Gloved fingers set two of a torch's gas valves with this knob, so it must grip well and stay small. Distances run outward from the valve seat along the spindle.

The spindle is 6.45 mm round up to a shoulder at 20.6, and ends in a 4.2 mm square from there to 24.1, followed by an M4 thread to 30.1. A lock nut, 7 mm across flats, must hold the knob tight. Just inside the square sits a gland, its head 14 mm across from 15 to 19. The valve's boss below it is about 14.2 mm across at 11.5 and widens slowly inward. Knob and spindle move 1.5 mm outward on opening, and may sink 1.6 mm inward as the seat wears. Spatter should be kept off the gland. Turning takes little force, though a user may apply 0.5 N m. It gets warm, not hot. Quantity: 3,000 a year.

A knob near a torch should not melt or burn, which rules out cheap plastics. Aluminium 6061-T6 is light and turns quickly; the flutes are milled afterwards.

It is 22 mm across and 14 long, from 11.5 to 25.5. Eight round flutes, 1.2 mm deep, give a glove something to hold.

The inner side is hollow, 16 mm across, so the skirt reaches over the gland and the end of the boss and keeps spatter off. It clears the boss by about 0.9 mm all round, and still clears it when the knob has sunk 1.6 mm. Under the flutes 1.8 mm of wall remains.

A web 3.7 mm thick has a 4.25 mm square hole. It stands 0.2 mm proud of the spindle's square, so the nut clamps the web and not the step. A 13 mm recess, 1.2 deep, seats the nut.

CAD program (OpenSCAD, mm):

```openscad
// Valve knob.

$fn = 96;

RUNNING = 0.05;
VALVE_L = 15;
VALVE_RESERVE = 1.6;
SQUARE = 4.2;
KNOB_D = 22;
KNOB_Z = [11.5, 25.5];
FLUTES = 8;
FLUTE_D = 4;

GLAND_Z = [8.6, VALVE_L + 4];
SQUARE_Z = [GLAND_Z[1] + VALVE_RESERVE, GLAND_Z[1] + VALVE_RESERVE + 3.5];
KNOB_NUT_Z = SQUARE_Z[1] + 0.2;
FLUTE_R = KNOB_D / 2 + 0.8;

eps = 0.01;

// A round bar along z between two heights, with both rims chamfered.
module turned(d, z, edge) {
    r = d / 2;
    rotate_extrude()
        polygon([
            [0, z[0]],
            [r - edge, z[0]],
            [r, z[0] + edge],
            [r, z[1] - edge],
            [r - edge, z[1]],
            [0, z[1]]
        ]);
}

module cut_square() {
    cube([SQUARE + RUNNING, SQUARE + RUNNING, 100], center = true);
}

difference() {
    turned(KNOB_D, KNOB_Z, edge = 0.8);

    // Gland recess below, nut recess above
    translate([0, 0, KNOB_Z[0] - eps])
        cylinder(d = 16, h = SQUARE_Z[0] - KNOB_Z[0] + eps);
    translate([0, 0, KNOB_NUT_Z])
        cylinder(d = 13, h = KNOB_Z[1] - KNOB_NUT_Z + eps);

    for (i = [0 : FLUTES - 1])
        rotate([0, 0, i * 360 / FLUTES])
            translate([FLUTE_R, 0, 0])
                cylinder(d = FLUTE_D, h = 100, center = true);

    cut_square();
}
```
